A flat stay beside a drone's landing leg holds a strap for the water hose. Design the piece that grips the leg and holds the stay. Each aircraft has two such stays, on two legs, with two gripping points each, and we build 40 aircraft a year.

Datum: the leg's axis. The leg is a painted aluminium tube, 22 mm outside with a 1 mm wall. The stay is 2.5 mm sheet and lies in a plane through the axis. It begins 12.5 mm from the axis and has 3.4 mm holes 17.5 mm out, one for each gripping point, 33 mm apart along the leg.

The strap pulls with up to 30 N, 84 mm from the axis. That puts about 76 N sideways on each point, and the grip must not slide down the leg. The crew must be able to add it to a finished aircraft. It gets wet.

Adding it to a finished leg rules out a closed ring, so each grip is two halves. I make both halves the same piece, turned round. One ear has a 3.2 mm clearance hole and the other an M3 thread, so two screws close the pair without nuts, and there is only one part to make.

The halves stop 1.25 mm short of the axis. Together they leave a 2.5 mm gap, which is the stay's thickness. On one side the ears pinch the stay flat. On the other the gap stays open, so that screw can close the bore on the tube.

It is milled from 6061, 12 mm high, with a 3 mm ring round the 22 mm bore and ears 5 mm thick. That height spreads the grip on a thin tube. The inside corners between ring and ears have a 3.2 mm radius, so a common cutter goes round the whole outline.

The model, in build123d:

```python
"""Leg clamp. One half; its twin is the same piece turned round."""

from math import cos, radians, sin
from build123d import *

M3_CLEAR = 3.2
LEG_D = 22
CLAMP_H = 12
CLAMP_RING = 14
CLAMP_EAR = 5
CLAMP_HOLE_X = 17.5
STAY_T = 2.5
UP = (Align.CENTER, Align.CENTER, Align.MIN)
PY = (0, 1, 0)


def polar(r, angle):
    return r * cos(radians(angle)), r * sin(radians(angle))


def post(at, way, d, length, mode=Mode.ADD):
    """A round boss from a point along a direction."""
    with Locations(Plane(at, z_dir=way).location):
        Cylinder(d / 2, length, align=UP, mode=mode)


def hole(at, way, d, depth):
    post(at, way, d, depth, Mode.SUBTRACT)


def inside_corners(sketch):
    """The corners of a one-piece outline that a cutter has to leave round."""
    face = sketch.faces()[0]
    probes = [Vector(*polar(0.2, a)) for a in range(3, 360, 10)]
    return [v for v in face.outer_wire().vertices() if sum(face.is_inside(v.center() + p) for p in probes) > 19]


seam, reach = STAY_T / 2, CLAMP_HOLE_X + 4
with BuildPart() as clamp:
    with BuildSketch() as plan:
        Circle(CLAMP_RING)
        Rectangle(2 * reach, 2 * (seam + CLAMP_EAR))
        fillet(inside_corners(plan), 3.2)
        Circle(LEG_D / 2, mode=Mode.SUBTRACT)
        split(bisect_by=Plane.XZ.offset(-seam), keep=Keep.BOTTOM)
    extrude(amount=CLAMP_H / 2, both=True)
    hole((CLAMP_HOLE_X, 0, 0), PY, M3_CLEAR, CLAMP_RING)
    hole((-CLAMP_HOLE_X, 0, 0), PY, 3, CLAMP_RING)

result = clamp.part
```
